The back of our wall sign is a mess of thin wires, and it needs covering so that nobody snags or sees them. The panel is 900 x 450 mm. Take the middle of its lower edge as datum, seen from behind, with x to the right and y up.

The wires are 1.1 mm thick and run between 4.5 mm holes. The hole centres spread from x = -321 to 344 and from y = 23.5 to 310. A cord hood, 60 mm tall and 18 wide, stands at (150, 115); flat wings on its sides bring it to 32 mm wide. A cord grommet sticks out 14 mm below the hood. Both must stay uncovered, and the fitter would like help in placing the hood.

Round feet of 20 mm sit at (±420, 30), (±420, 420) and (±305, 438), and hold the panel 15 mm off the wall. There is no load. Indoor use, up to 40 °C; 5,000 a year.

With no load to carry, a soft sheet is enough: black self-adhesive foam, 2 mm thick, which gives way over the 1.1 mm wires and sticks down between them. It needs no fasteners in the panel.

The sheet is 720 x 320 mm, centred at y = 170. It reaches at least 11 mm past the edge of the outermost wire hole, so there is a continuous stuck margin all round. It also stays well clear of the six feet.

One window, 33 x 75 mm, surrounds the hood with its wings and the grommet below. The play is 0.5 mm at each side and at both ends, so the window shows the fitter where the hood goes.

Outline and window are cut together in one stroke of a steel-rule die. The corners are rounded, 10 mm outside and 3 mm in the window; round outer corners are also slower to peel.

The model, in CadQuery:

```python
"""Bus cover."""

import cadquery as cq

COVER_L, COVER_W, COVER_T, COVER_R, COVER_Y, COVER_PLAY = 720, 320, 2, 10, 170, 0.5
CLIP_AT = (150, 115)
CLIP_PLAN = (60, 18, 3)
CLIP_WING = 7
RELIEF_L = 14

# Self-adhesive; its window locates the cord clip and clears the grommet. It drapes over the jumpers; drawn flat
window = (
    cq.Workplane("XY", origin=(CLIP_AT[0], CLIP_AT[1] - RELIEF_L / 2, 0))
    .rect(CLIP_PLAN[1] + 2 * (CLIP_WING + COVER_PLAY), CLIP_PLAN[0] + RELIEF_L + 2 * COVER_PLAY)
    .extrude(COVER_T)
    .edges("|Z")
    .fillet(CLIP_PLAN[2])
)
cover = (
    cq.Workplane("XY", origin=(0, COVER_Y, 0))
    .rect(COVER_L, COVER_W)
    .extrude(COVER_T)
    .edges("|Z")
    .fillet(COVER_R)
    .cut(window)
)

result = cover
```
